Four of these carry a steel cable tray, 6 mm thick, above the elbow of a robot arm, with its underside 46 mm over a machined land on the cast aluminium housing. They stand at the corners of a rectangle of 110 × 64 mm, on a land whose edge runs about 16 mm outside its short sides, and at each corner an M10 screw passes from the tray into the housing. Tray, rail and conduit weigh some 20 kg and are shaken whenever the arm stops; the place is open to the weather, and the yearly need is 160.

A spacer round an existing screw is all that's asked, so the post is a plain tube turned from 6061 bar: 46 mm long, with an 11 mm bore for the M10.

The outside is the one real choice. At 32 mm it reaches the land's edge, about 16 mm from the post's centre, and gives the tray the broadest footing there is room for. Inside its chamfers the ring under it has 642 mm². With the screw at 20 kN it presses the cast aluminium with 31 MPa, which won't sink in.

The screw's pull keeps the post in compression, so shaking is taken by friction at the two flat ends, and the post itself needs no thread. Aluminium keeps the weight on the elbow low. The edges are chamfered 0.5 mm, and the post is anodised.

The part in build123d (millimetres):

```python
"""Tray post."""

import math
from collections import namedtuple
from build123d import *

def block_of(x0, x1, y0, y1, r=0):
    """The corners (x, y, radius) of a rectangle."""
    return [(x0, y0, r), (x1, y0, r), (x1, y1, r), (x0, y1, r)]


def square_of(w, h, r=0):
    return block_of(-w / 2, w / 2, -h / 2, h / 2, r)


PITCH = {3: 0.5, 4: 0.7, 5: 0.8, 6: 1, 8: 1.25, 10: 1.5, 12: 1.75, 16: 2, 20: 2.5, 24: 3}
CLEAR = {3: 3.4, 4: 4.5, 5: 5.5, 6: 6.6, 8: 9, 10: 11, 12: 13.5, 16: 17.5, 24: 26}
TRAY_PAD = 314
TRAY_Y = 360


def outline(corners, inset=0.0):
    """A face through corners (x, y) or (x, y, radius), its edge moved inward by inset."""
    points = [Vector(c[0], c[1]) for c in corners]
    hand = math.copysign(1, sum(p.cross(q).Z for p, q in zip(points, points[1:] + points[:1])))
    bends = []
    for k, corner in enumerate(corners):
        a, b = (points[k] - points[k - 1]).normalized(), (points[(k + 1) % len(points)] - points[k]).normalized()
        turn = hand * math.atan2(a.cross(b).Z, a.dot(b))
        tip = points[k] + Vector(0, 0, hand).cross(a + b) * (inset / (1 + a.dot(b)))
        r = max(corner[2] - inset * math.copysign(1, turn), 1) if len(corner) > 2 and corner[2] else 0
        leg = r * math.tan(abs(turn) / 2)
        bends.append((tip - a * leg, tip + (b - a).normalized() * (r / math.cos(turn / 2) - r) if r else None, tip + b * leg))
    edges = []
    for (start, middle, end), following in zip(bends, bends[1:] + bends[:1]):
        if middle is not None:
            edges.append(Edge.make_three_point_arc(start, middle, end))
        if (following[0] - end).length > 1e-6:
            edges.append(Edge.make_line(end, following[0]))
    face = Face(Wire(edges))
    return face if face.normal_at().Z > 0 else -face


def level(corners, z, inset=0.0):
    return outline(corners, inset).moved(Pos(0, 0, z))


def spun(profile, place=Location()):
    """A solid of revolution about z through corners (r, z) or (r, z, radius)."""
    return Solid.revolve(outline(profile).moved(Rot(90, 0, 0)), 360, Axis.Z).moved(place)


def prism(corners, low, high, place=Location()):
    return Solid.extrude(level(corners, low), (0, 0, high - low)).moved(place)


Turned = namedtuple("Turned", "start outside inside edge taper", defaults=((), 0.5, 1))


def contour(piece, inside=False):
    """The line (r, z) of a turned piece's outside or bore, with a chamfer on each edge that stands out."""
    steps, way = (piece.inside or [(0, piece.outside[-1][1])], -1) if inside else (piece.outside, 1)
    line, z = [], piece.start
    for k, (d, end, *given) in enumerate(steps):
        for other, at, inward in ((k - 1, z, 1), (k + 1, end, -1)):
            outer_end = not 0 <= other < len(steps)
            drop = 99 if outer_end else way * (d - steps[other][0]) / 2
            c = min(given[0] if given and (outer_end or not given[0]) else piece.edge, drop) if d and drop > 0.3 else 0
            run = c * (piece.taper if given and outer_end and not inside else 1)
            line += [(d / 2 - way * c, at), (d / 2, at + inward * run)][::inward] if c else [(d / 2, at)]
        z = end
    return [p for p, before in zip(line, [None] + line) if p != before]


def section_of(piece):
    """The half section of a turned piece, to be revolved about z."""
    return outline(contour(piece) + contour(piece, True)[::-1]).moved(Rot(90, 0, 0))


def outward(side):
    return Vector(*[float(side[0] + "1") * (axis == side[1]) for axis in "XYZ"])


def mouths(cut):
    axis = "XYZ".index(cut.side[1])
    return [Vector(*p[:axis], cut.at, *p[axis:]) for p in cut.points]


def frames(cut):
    """The feature's places, with z toward the tool."""
    return [Plane(p, (0, 1, 0) if cut.side[1] == "X" else (1, 0, 0), outward(cut.side)).location for p in mouths(cut)]


def pilot_hole(cut):
    """Diameter and depth of the drilled hole under a tap or a reamer."""
    if cut.kind == "ream":
        return cut.size - (0.2 if cut.size <= 13 else 0.5), cut.depth + 2
    return round(cut.size - PITCH[cut.size] + 0.001, 1), cut.depth + 3 * PITCH[cut.size] * (cut.kind == "tap")


def cutters(cut):
    """The room that a feature takes out of its piece."""
    if cut.kind == "edge":
        c, deep = cut.depth, 1.5 * cut.depth
        if isinstance(cut.size, list):
            form = Solid.extrude(level(cut.size, 0, -c), (0, 0, -deep)) - Solid.make_loft([level(cut.size, z, c + z).outer_wire() for z in (0, -deep)], ruled=True)
        else:
            form = spun([(cut.size / 2 - c, 0), (cut.size / 2 - c + deep, 0), (cut.size / 2 - c + deep, -deep)])
    elif isinstance(cut.size, tuple):
        form = prism(square_of(*cut.size), -cut.depth, 0.5 * (cut.kind == "face"))
    else:
        r, c, deep = cut.size / 2, cut.lead, cut.depth
        mouth = [(r + c, 0), (r, -c)] if c else [(r, 0.5 * (cut.kind == "face"))]
        if cut.kind == "spigot":
            form = spun([(cut.core / 2 - c, 0), (r, 0), (r, -deep), (cut.core / 2, -deep), (cut.core / 2, -c)])
        elif cut.kind in ("tap", "ream"):
            d, below = pilot_hole(cut)
            form = spun([(0, 0), *mouth, (r, -deep), (d / 2, -deep), (d / 2, -below), (0, -below)])
        else:
            form = spun([(0, mouth[0][1]), *mouth, (r, -deep), (0, -deep - 0.6 * r * (cut.kind == "point drill"))])
    return [form.moved(place) for place in frames(cut)]


def machine(cuts):
    """Takes the features out of the piece that is being built."""
    if cuts:
        add([room for cut in cuts for room in cutters(cut)], mode=Mode.SUBTRACT)


TRAY_POST = Turned(0, [(32, TRAY_Y - TRAY_PAD)], [(CLEAR[10], TRAY_Y - TRAY_PAD)])
turned = TRAY_POST
cuts = ()

with BuildPart() as piece:
    revolve(section_of(turned), Axis.Z)
    machine(cuts)

result = piece.part
```
